Two equal gears, 400,000 a year in all, pass the drive of a curtain robot from one shaft to another at the same speed, through a steel idler of 32 teeth, module 0.6, that stands 15 mm from each. The shafts are 5 mm thick with a flat 0.4 mm deep, and along them there is at least 4.1 mm between a ball bearing and the next part. The torque is up to 0.37 N m at 100 rpm, and a rubber friction tyre turns right beside one of the gears and must stay free of grease.

The distance of 15 mm fixes the tooth count: 2 × 15/0.6 − 32 = 18. On a pitch radius of 5.4 mm the peak torque makes 0.37/0.0054 = 68.5 N. With a face of 3.5 mm, that is 68.5/(3.5 × 0.6 × 0.31) = 105 MPa at the tooth's root. Acetal wouldn't last at that stress, and hardened sintered steel does.

Sintering also answers the grease problem. The pores hold oil, so nothing has to be smeared on beside the tyre.

The gear is a plain disc of one level, without a hub, which suits a simple press tool and leaves 0.6 mm free in the 4.1 mm gap. A core rod forms the D bore. It has 0.08 mm of play for retaining compound, while the flat takes the torque. Between bore and tooth roots 2.1 mm of steel remain.

CAD program (FreeCAD, mm):

```python
"""Spur gear."""

import math
import FreeCAD as App
import Part
from FreeCAD import Vector

SIDES = (-1, 1)
SPUR_M = 0.6
SPUR_TEETH = 18
SPUR_W = 3.5
THINNING = 0.1  # of the module, off each tooth for backlash
SHAFT_D = 5
SHAFT_FLAT = 2.1
BOND = 0.08


def d_section(diameter, flat):
    """A round with one flat, which faces +x."""
    radius = diameter / 2
    half = math.sqrt(radius**2 - flat**2)
    top, bottom = Vector(flat, half, 0), Vector(flat, -half, 0)
    arc = Part.Arc(top, Vector(-radius, 0, 0), bottom)
    return Part.Face(Part.Wire([arc.toShape(), Part.LineSegment(bottom, top).toShape()]))


def polar(radius, degrees):
    return Vector(radius * math.cos(math.radians(degrees)), radius * math.sin(math.radians(degrees)), 0)


def half_tooth(module, teeth, radius):
    """Half the angle, in degrees, that an involute tooth of 20 degrees takes at that radius."""
    involute, pitch = lambda a: math.tan(a) - a, module * teeth / 2
    base = pitch * math.cos(math.radians(20))
    return math.degrees((math.pi / 2 - THINNING) * module / (2 * pitch) + involute(math.radians(20)) - involute(math.acos(min(base / radius, 1))))


def spur_outline(teeth):
    """A tooth points to +x."""
    pitch, step = SPUR_M * teeth / 2, 360 / teeth
    root, radii = pitch - 1.25 * SPUR_M, (pitch * math.cos(math.radians(20)), pitch, pitch + SPUR_M)
    halves = [half_tooth(SPUR_M, teeth, r) for r in radii]
    edges = []
    for at in (k * step for k in range(teeth)):
        rise, fall = ([polar(r, at + s * h) for r, h in zip(radii, halves)] for s in SIDES)
        edges += [
            Part.Arc(*rise).toShape(),
            Part.LineSegment(rise[-1], fall[-1]).toShape(),
            Part.Arc(*fall[::-1]).toShape(),
            Part.Arc(fall[0], polar(root, at + step / 2), polar(radii[0], at + step - halves[0])).toShape(),
        ]
    return Part.Face(Part.Wire(edges))


def gear_bore():
    return d_section(SHAFT_D + BOND, SHAFT_FLAT + BOND / 2)


gear = spur_outline(SPUR_TEETH).extrude(Vector(0, 0, SPUR_W))
gear = gear.cut(gear_bore().extrude(Vector(0, 0, SPUR_W)))

result = gear
Part.show(result)
```
